The cylinder of a sealed rolling-piston helium pump needs a top that also guides the upright shaft and seats the discharge valve. Heights are from the cylinder's top face, angles from its vane.

- Cylinder: bore 60; M6 threads at radius 41, at 55°, 140°, 215°, 285°; 6 mm dowels there at 100° and 250°. Shifting this part by up to 0.3 sets the piston's gap.
- Shaft: 21.98, running gap 0.02, 2880 rpm. A lower bearing shares its side load of 2.7 kN. Oil rises inside the shaft and feeds this bearing through a hole at height 16 and a groove along the journal.
- Outlet: the cylinder's 9 mm notch at radius 30, 20°.
- Reed: 13 mm tip over the notch; M4 root screw 28 away, at radius 41, −23°; root 14.6 wide. Reed, stop and screw head stack 5.4 high.
- A muffler covers the valve; its flat brim, 65 to 100 across, lies over the reed's root.
- Balance weight: turns outside radius 20, above height 26.5. Rotor: above 58.
- Oily helium, 95 °C.
- 300 a year.

One piece has to be lid, bearing and valve seat, so the bore stands square to the sealing face. I cast it in grey iron, whose graphite helps a plain bearing run against a steel shaft, then turn, mill and grind it.

The flange is 104 across and 12 thick. The hub rises to 52, which leaves 6 mm to the rotor. Even if this bearing took the whole 2.7 kN, the pressure would be 2.4 N/mm² (2700 / (22 × 52)). The hub tapers from 36 to 32 and passes inside the balance weight with more than 2 mm to spare.

The valve lies in a pocket 6.5 deep, so its 5.4 mm stack stays below the muffler's brim. Only 5.5 mm of iron is left under the reed, and the port traps just 0.35 cm³ of gas (64 mm² × 5.5). A shallow round groove leaves a seat ring 1 mm wide, which can be lapped flat.

Screw holes of 6.6 allow the 0.3 mm shift; the dowels then keep it. Their holes are drawn finished, but must be drilled and reamed only once the gap is set and the screws are tight, through this part and the cylinder together: made beforehand, they would be up to 0.3 mm out of line.

The part in build123d (millimetres):

```python
"""Main bearing."""

import math
from build123d import *

PX, NX, PY, NY, UP, DOWN = (Vector(v) for v in ((1, 0, 0), (-1, 0, 0), (0, 1, 0), (0, -1, 0), (0, 0, 1), (0, 0, -1)))
ON = (Align.CENTER, Align.CENTER, Align.MIN)
LEAD_IN = 0.5  # chamfer at each end of the shaft's bore
BORE_D = 60
PUMP_D, FLANGE_T, PUMP_BOLT_HOLE = 104, 12, 6.6
PUMP_BOLT_R, PUMP_BOLT_ANGLES, DOWEL_ANGLES = 41, (55, 140, 215, 285), (100, 250)
DOWEL_D = 6
JOURNAL_D = 22
MAIN_HUB = (36, 32, 52)
PORT_ANGLE = 20
PORT_D = 9
REED_ANGLE = 110
REED_L = 28
REED_FLOOR = 5.5
REED_POCKET = 15
VALVE_ROOM_D, VALVE_ROOM_H = 23, 8.5  # the gas passes the reed's tip here
MOAT_R, MOAT_BALL, MOAT_DEPTH = 7.25, 8, 0.4  # a round groove leaves the reed's seat standing as a ring 1 wide


def polar(r, angle, z=0):
    return Vector(r * math.cos(math.radians(angle)), r * math.sin(math.radians(angle)), z)


def at(point, way=UP):
    """A place whose z points along way; on a wall its y points up."""
    across = UP.cross(Vector(way))
    return Plane(point, across if across.length > 1e-6 else PX, way).location


def rod(d, length, place=Location(), mode=Mode.ADD):
    with Locations(place):
        Cylinder(d / 2, length, align=ON, mode=mode)


def bore(d, depth, point, way):
    rod(d, depth, at(point, way), Mode.SUBTRACT)


def turned(*corners, mode=Mode.ADD):
    """A section given as diameter, height, revolved about z."""
    with BuildSketch(Plane.XZ, mode=Mode.PRIVATE) as section:
        Polygon(*[(d / 2, z) for d, z in corners], align=None)
    revolve(section.sketch, Axis.Z, mode=mode)


PORT = polar(BORE_D / 2, PORT_ANGLE)
REED_SEAT = Pos(PORT - polar(REED_L, REED_ANGLE) + UP * REED_FLOOR) * Rot(0, 0, REED_ANGLE)


def bearing_back(hub):
    root, tip, height = hub
    return [(tip, height), (root, FLANGE_T + 2), (root + 4, FLANGE_T), (PUMP_D - 1, FLANGE_T), (PUMP_D, FLANGE_T - 0.5)]


def chamfered_bore(d, height):
    return [(d + 2 * LEAD_IN, 0), (d, LEAD_IN), (d, height - LEAD_IN), (d + 2 * LEAD_IN, height)]


def bearing_plate(hub, way):
    """An iron flange that shuts the cylinder at z = 0, with a plain bearing in its hub."""
    turned(*[(d, z * way.Z) for d, z in (*bearing_back(hub), (PUMP_D, 0), *chamfered_bore(JOURNAL_D, hub[2]))])
    for angle in PUMP_BOLT_ANGLES:
        bore(PUMP_BOLT_HOLE, FLANGE_T, polar(PUMP_BOLT_R, angle), way)
    for angle in DOWEL_ANGLES:
        bore(DOWEL_D, FLANGE_T, polar(PUMP_BOLT_R, angle), way)


def valve_pocket():
    with BuildSketch(Plane(REED_SEAT), mode=Mode.PRIVATE) as pocket:
        with Locations((REED_L / 2, 0)):
            SlotCenterToCenter(REED_L, REED_POCKET)
        with Locations((REED_L, 0)):
            Circle(VALVE_ROOM_D / 2)
    return pocket.sketch


with BuildPart() as bearing:
    bearing_plate(MAIN_HUB, UP)
    extrude(valve_pocket(), VALVE_ROOM_H, mode=Mode.SUBTRACT)
    with Locations(PORT + UP * (REED_FLOOR - MOAT_DEPTH + MOAT_BALL / 2)):
        Torus(MOAT_R, MOAT_BALL / 2, mode=Mode.SUBTRACT)
    bore(PORT_D, REED_FLOOR, PORT, UP)
    bore(4, REED_FLOOR, REED_SEAT.position, DOWN)

result = bearing.part
```
